The arm of a shoulder therapy machine starts as a rectangular socket and goes on as a round tube, and this piece joins the two in line. The socket is a box section, 15 × 20 mm outside and 12 × 17 mm inside, 70 mm long. A plug-in post fills its first 36 mm, and that fit must not be drawn by heat. The tube is 16 mm outside with a 12 mm bore; it runs straight for at least 40 mm.

Both steel sections end in one plane, on a common axis. If the patient's arm is blocked, the joint sees 40 N m of bending and 40 N m of twist. It will be nickel-plated and wiped with disinfectant, and there must be no open gap where the shapes meet. Annual need: 600, for 300 machines, as each has a second, mirrored arm for the other shoulder.

The two sections hardly match: the tube is wider than the box one way and narrower the other, so a plain butt weld would have little to hold. A solid core that fills both gives the weld a root and closes the gap. S355 welds well to both.

It is turned from 20 mm bar. One end is milled to 11.9 × 16.9 mm and reaches 20 mm into the socket, which leaves 14 mm free before the post. The seam itself then lies 34 mm from the post, to keep heat off the fit. The other end is a round pin of 11.8 mm, 22 mm long.

Even alone, the pin would carry the bending: 40,000 / 161 mm³ = 248 MPa. A round pin cannot hold the twist, so the weld passes that to the tube, at 73 MPa of shear. Both ends are chamfered to enter easily.

The part in build123d (millimetres):

```python
"""Socket spigot."""

from build123d import *

BOX_TUBE = (15, 20, 1.5, 2)
BOX_W, BOX_D, BOX_WALL, _ = BOX_TUBE
POST_PLAY = 0.1
COLLAR_D = 20
FLAT_W, FLAT_H = BOX_W - 2 * BOX_WALL - POST_PLAY, BOX_D - 2 * BOX_WALL - POST_PLAY  # of the end in the socket; the post has the same section
ARM_TUBE_D = 16
ARM_TUBE_WALL = 2
SOCKET_SPIGOT = (FLAT_W, FLAT_H, 20, COLLAR_D)
SPIGOT_R, SPIGOT_L = ARM_TUBE_D / 2 - ARM_TUBE_WALL - 0.1, 22


def spigot_profile(length, bar):
    return [(0, -length), (5.4, -length), (bar / 2, 1.5 - length), (bar / 2, 0), (SPIGOT_R, 0), (SPIGOT_R, SPIGOT_L - 1), (SPIGOT_R - 1, SPIGOT_L), (0, SPIGOT_L)]


def section(points):
    """Half the section of a round piece: (radius, z)."""
    with BuildSketch(Plane.XZ, mode=Mode.PRIVATE) as half:
        Polygon(*points, align=None)
    return half.sketch


def flats(w, h, start, length, r=0, root=0):
    """Mills the round piece that is being built down to a rectangle with corners r, from a shoulder at z = start with the radius root."""
    with BuildPart(mode=Mode.PRIVATE) as waste:
        with BuildSketch(Plane.XY.offset(start)):
            Circle(w + h)
            RectangleRounded(w, h, r, mode=Mode.SUBTRACT) if r else Rectangle(w, h, mode=Mode.SUBTRACT)
        extrude(amount=length)
        if root:
            fillet(waste.faces().sort_by(Axis.Z)[0 if length > 0 else -1].inner_wires()[0].edges(), root)
    add(waste.part, mode=Mode.SUBTRACT)


def spigot(w, h, length, bar):
    """Its pin stands on z = 0."""
    with BuildPart() as plug:
        revolve(section(spigot_profile(length, bar)), Axis.Z)
        flats(w, h, 0, -length)
    return plug.part


result = spigot(*SOCKET_SPIGOT)
```
